Four links form the toggle that snaps a motor breaker's contacts shut. An upper pair runs from the latch lever to the knee, and a lower pair from the knee to the crossbar. I want one part for all four, so 80,000 a year.

Every pin is 3 mm in diameter, and the centres in a link are 16.2 mm apart. One pin must sit fast in the link; the other end turns on its pin. The lower links run in crossbar slots 1.8 mm wide.

When the breaker closes, the edge of each upper link lands on a 3 mm stop pin in the lever. That pin's centre must then lie 5.25 mm from the line through the link's two centres, which stops the knee 5° short of straight.

With the breaker closed each upper link carries about 95 N in compression, by estimate. The pivots are greased and enclosed.

The stop sets the width. The link's edge has to lie 5.25 − 1.5 = 3.75 mm from its centreline, so the link is 7.5 mm wide, and no separate stop face is needed.

It is 1.5 mm DC01, which leaves 0.3 mm in the crossbar's slots. Load is no problem: across the larger hole 95 / ((7.5 − 3.2) × 1.5) = 15 MPa, and under the pin 95 / (3 × 1.5) = 21 MPa.

One hole is 2.97 mm and grips its pin; the other is 3.2 mm and turns. The link is flat with round ends, so it can be turned over and serves left and right, upper and lower.

At 80,000 a year a die pierces and blanks it across the strip. Only the gripping hole is reamed, because its 0.03 mm of interference holds the pin. Tumbling and zinc plating finish it.

CAD program (FreeCAD, mm):

```python
"""Toggle link. Its pin is pressed into the hole at the origin; the other end turns on the next pin."""

import FreeCAD as App
import Part
from FreeCAD import Vector

THIN = 1.5
PLAY = 0.2
GRIP = 0.03
LINK_L = 16.2
LINK_W = 7.5
LINK_PIN = 3


def slot_x(length, width, span):
    """A slot along y from the origin, length between its end centres, extruded along x."""
    x, r = span[0], width / 2
    a, b = Vector(x, 0, r), Vector(x, 0, -r)
    c, d = Vector(x, length, -r), Vector(x, length, r)
    outline = Part.Wire([
        Part.Arc(a, Vector(x, -r, 0), b).toShape(),
        Part.LineSegment(b, c).toShape(),
        Part.Arc(c, Vector(x, length + r, 0), d).toShape(),
        Part.LineSegment(d, a).toShape(),
    ])
    return Part.Face(outline).extrude(Vector(span[1] - span[0], 0, 0))


def cylinder_x(d, y, span):
    """A cylinder along x, centred at y."""
    return Part.makeCylinder(d / 2, span[1] - span[0], Vector(span[0], y, 0), Vector(1, 0, 0))


link = slot_x(LINK_L, LINK_W, (-THIN / 2, THIN / 2))
link = link.cut(cylinder_x(LINK_PIN - GRIP, 0, (-THIN, THIN)))
link = link.cut(cylinder_x(LINK_PIN + PLAY, LINK_L, (-THIN, THIN)))

result = link
Part.show(result)
```
